- Floor under a laboratory test table; it carries the valves and electrics. Indoors, two a year.
- Datum: x along the table, y across it.
- Four 25 mm square legs stand at x -57.5 and 677.5, y -187.5 and 347.5. An M6 foot stud enters each from below, and the feet hold the tray 10 mm off the bench.
- Two valve blocks have M4 threads underneath, at (40, ±66) and (402, ±66).
- The power supply has M3 threads at (506, 60) and (584, 60).
- The controller board stands on ten self-clinching M3 standoffs, 4.2 mm across: x 141, 221 and 301 at y ±57; x 151 and 291 at y ±24.
- The board's cover is screwed down from above, M4, at x 151 and 291, y ±87.
- The tray bears only this equipment, a few kilograms; the table's weight only squeezes its corners between legs and feet.

A flat plate does this job, since the load is light and everything on it is screwed down. I make it 760 by 560 mm, flush with the legs' outer faces, and 3 mm thick. Held only at its corners it will sag some millimetres, and the 10 mm under it leaves room for that and for the screw heads.

The standoffs settle the alloy. They clinch by pushing sheet metal into their grooves, so the sheet must be softer than they are, and 5052-H32 is.

Valve blocks and supply are held from below, through clearance holes of 4.5 and 3.4 mm. The cover has to come off from above with the rig standing, so its four holes are tapped M4 in the tray: 3 mm gives about four turns, enough for a light cover. The leg holes are 6.6 mm. Laser cutting makes the outline and the clearance holes; the standoffs' holes are drilled to size. The corners have a 3 mm radius.

The model, in build123d:

```python
"""Tray."""

from build123d import *

CLEAR = {2: 2.2, 2.5: 2.7, 3: 3.4, 4: 4.5, 5: 5.5, 6: 6.6}
TABLE_X = (-70, 690)
TABLE_Y = (-200, 360)
PROFILE = 25
FOOT_H = 10
TRAY_T = 3
TRAY_TOP = FOOT_H + TRAY_T
TABLE_L, TABLE_W = TABLE_X[1] - TABLE_X[0], TABLE_Y[1] - TABLE_Y[0]
RAIL_YS = (TABLE_Y[0] + PROFILE / 2, TABLE_Y[1] - PROFILE / 2)
LEG_XY = [(x, y) for x in (TABLE_X[0] + PROFILE / 2, TABLE_X[1] - PROFILE / 2) for y in RAIL_YS]
ROOT_BOLT_XS = (136, 304)
TABLE_SLOTS = [(37, 50, 198), (405, 50, 212), (ROOT_BOLT_XS[0], 6, 224), (ROOT_BOLT_XS[1], 6, 178)]  # x, width, far end
SLOT_R = 3
VALVE_PITCH = 22
FITTING_X = -11
MANIFOLD_SCREWS = [(-8, side * 3 * VALVE_PITCH) for side in (-1, 1)]
MANIFOLD = {"front": Pos(TABLE_SLOTS[0][0] - FITTING_X, 0, TRAY_TOP), "rear": Pos(TABLE_SLOTS[1][0] + FITTING_X, 0, TRAY_TOP) * Rot(0, 0, 180)}
BOARD_XY = (221, 0)
STANDOFF_D = 4.2
BOARD_HOLES = [(x, y) for x in (-80, 0, 80) for y in (-57, 57)] + [(x, y) for x in (-70, 70) for y in (-24, 24)]
COVER_W = 150
COVER_SCREWS = [(x, side * (COVER_W / 2 + 12)) for x in (-70, 70) for side in (-1, 1)]
SUPPLY_XY = (545, 60)
SUPPLY_SCREWS = [(-39, 0), (39, 0)]
TRAY_HOLES = ([(x, y, CLEAR[6]) for x, y in LEG_XY]
              + [(*tuple((place * Pos(*spot)).position)[:2], CLEAR[4]) for place in MANIFOLD.values() for spot in MANIFOLD_SCREWS]
              + [(SUPPLY_XY[0] + x, SUPPLY_XY[1] + y, CLEAR[3]) for x, y in SUPPLY_SCREWS])
STANDOFF_XY = [(BOARD_XY[0] + x, BOARD_XY[1] + y) for x, y in BOARD_HOLES]
COVER_XY = [(BOARD_XY[0] + x, BOARD_XY[1] + y) for x, y in COVER_SCREWS]

with BuildPart() as tray:
    with BuildSketch():
        with Locations((sum(TABLE_X) / 2, sum(TABLE_Y) / 2)):
            RectangleRounded(TABLE_L, TABLE_W, SLOT_R)
        for x, y, d in TRAY_HOLES:
            with Locations((x, y)):
                Circle(d / 2, mode=Mode.SUBTRACT)
        with Locations(*STANDOFF_XY):
            Circle(STANDOFF_D / 2, mode=Mode.SUBTRACT)
    extrude(amount=TRAY_T)
    with Locations(*COVER_XY):
        Hole(4 / 2)  # M4

result = tray.part
```
